A plush robot pet has two soft ball-shaped paws on its flanks. Each needs a hard inside that anchors it to the fur, as children will pull at it.

Measured from the ball's centre, along the line into the body:
- A soft skin is moulded over the part: 28 mm outside diameter, 2.5 mm thick, ending 9 mm below the centre.
- The fur's knit backing, 0.3 mm thick, lies 13 mm below the centre. Its stitches may be parted but not cut.
- Behind the knit sits a nylon washer of 18 mm diameter, 3 mm deep at its hub, with a 4.2 mm hole.
- The paw must hold a pull of 90 N and survive falls of 0.85 m.
- It must not come loose with washing, and needs no service.

20,000 are needed a year.

The pull has to pass through the knit without a cut hole, so it goes through one slim post. At 4 mm diameter the post has 12.6 mm², and 90 N gives 7 MPa, well within ABS. After fitting, its end is staked hot into a head 5.6 mm wide and 1 mm thick. That can't unscrew in the wash, and its shear stress is again about 7 MPa. The model shows the post already staked. It is moulded straight, 5.3 mm long below the neck's rim: 3.3 mm passes through the knit and the washer, and the last 2 mm melts down into the head's 25 mm³.

The soft skin sets the ball's radius at 11.5 mm. Below the ball an 18 mm neck runs down to the knit and matches the washer, so the cloth is gripped round a wide rim. The skin's mould also shuts on this bare neck.

A solid ball of 23 mm would sink and cool slowly. The core is therefore hollow from below, with a 2 mm wall at the crown and about 1.4 mm at the neck's rim. Round the ball's waist 4 mm is left, as the hollow's steel has to draw out through the neck. That ring sets the cooling time, and the soft skin fills any sink in it. The post rises through the hollow to the crown and thickens slightly on the way, for draft.

The model, in build123d:

```python
"""Paw core, drawn with its post already staked."""

import math
from build123d import *

def tan(angle): return math.tan(math.radians(angle))


WALL = 2
DRAFT = 0.6
FUR_DEEP = 0.3
EYE_POST_D = 4
EYE_WASHER_T = 3
EYE_POST_L, STAKE_D, STAKE_T = FUR_DEEP + EYE_WASHER_T, 5.6, 1
PAW_OUT = 52
PAW_D = 28
PAW_SEAT = 39
PAW_SKIN_T = 2.5
PAW_NECK_D = 18
PAW_NECK_T = 1.4
PAW_ROOT = PAW_SEAT - PAW_OUT
TOP = (Align.CENTER, Align.CENTER, Align.MAX)


def posts(spots, d, root, top):
    """Drafted posts or cores along z, d across at their top."""
    high = abs(top - root)
    return [Solid.make_cone(d / 2 + high * tan(DRAFT), d / 2, high, Plane((x, y, root), z_dir=(0, 0, top - root))) for x, y in spots]


def paw_stem(inset):
    """The core's ball, so far under its surface, and its whole neck."""
    with BuildPart() as stem:
        Sphere(PAW_D / 2 - PAW_SKIN_T - inset)
        add(posts([(0, 0)], PAW_NECK_D, 0, PAW_ROOT))
    return stem.part


def paw_room():
    with BuildPart() as room:
        add(paw_stem(WALL))
        add(posts([(0, 0)], PAW_NECK_D - 2 * PAW_NECK_T - 0.5, PAW_ROOT - 1, PAW_D / 2), mode=Mode.INTERSECT)
    return room.part


def paw_core_blank(post_l):
    with BuildPart() as core:
        add(paw_stem(0))
        add(paw_room(), mode=Mode.SUBTRACT)
        add(posts([(0, 0)], EYE_POST_D, PAW_D / 2 - PAW_SKIN_T - 1, PAW_ROOT))
        with Locations((0, 0, PAW_ROOT)):
            Cylinder(EYE_POST_D / 2, post_l, align=TOP)
        chamfer(core.faces().sort_by(Axis.Z)[0].edges(), 0.4)
    return core.part


blank = paw_core_blank
seat = PAW_ROOT

with BuildPart() as piece:
    add(blank(EYE_POST_L + STAKE_T))
    with Locations((0, 0, seat - EYE_POST_L)):
        Cylinder(STAKE_D / 2, STAKE_T, align=TOP)

result = piece.part
```
